- Gives a sealed plastic hull a threaded port, through which a light vacuum is drawn to find leaks.
- Hull: painted ABS, 90 mm outside diameter, wall 3.75 mm at this place, with a radial hole of 10.1 mm. The inside is free for 15 mm.
- Closing screw: M6, stem 14 mm long with its first 1.5 mm under the head unthreaded; flat head, 14 mm across. An O-ring of 6 × 1.5 mm seals under the head.
- Opened and closed by hand at every service, for years.
- Fresh pool water outside, 1 m deep; dry inside.
- Needed: 150 a year.

A 3.75 mm ABS wall is too thin for an M6 thread that is used at every service, so the thread gets a piece of its own. I turn it from ABS, which bonds well to the hull.

A 10 mm stem, 11 mm long, fits the hole with 0.1 mm of play for the adhesive. A 14 mm head, 3 mm high, rests outside; on the round hull its edge stands off by 0.55 mm at most, which the bond fills. With the head, the M6 thread is over 12 mm long, so its load is spread over many turns of soft plastic.

The O-ring lies in a seat 9.8 mm wide and 1.15 mm deep, where the closing screw's head squeezes it by 23% and then stops on plastic. Below that the mouth is opened to 6.6 mm, to a depth of 1.7 mm, so the screw's unthreaded part doesn't jam.

The model, in CadQuery:

```python
"""Port boss."""

import cadquery as cq

SMALL_DEPTH = 1.15
SEAT_W = 1.9  # width of a face seat round a threaded stem
MOUTH_PLAY = 0.6
MOUTH_DEPTH = 1.7
EDGE = 0.5
PORT_D = 14
PORT_H = 3
PORT_STEM = 10
PORT_STEM_L = 11
PORT_THREAD = 6


def tap_port(body, d, depth=None):
    """A tapped port with its O-ring seat."""
    body = body.faces(">Z").workplane().cboreHole(d, d + 2 * SEAT_W, SMALL_DEPTH, depth)
    return body.faces(">Z").workplane().hole(d + MOUTH_PLAY, MOUTH_DEPTH)


PORT_OUTSIDE = [(PORT_STEM / 2 - EDGE, -PORT_STEM_L), (PORT_STEM / 2, EDGE - PORT_STEM_L), (PORT_STEM / 2, 0), (PORT_D / 2, 0), (PORT_D / 2, PORT_H)]

boss = (
    cq.Workplane("XZ")
    .polyline([(0, -PORT_STEM_L), *PORT_OUTSIDE, (0, PORT_H)])
    .close()
    .revolve(360, (0, 0), (0, 1))
)

result = tap_port(boss, PORT_THREAD)
```
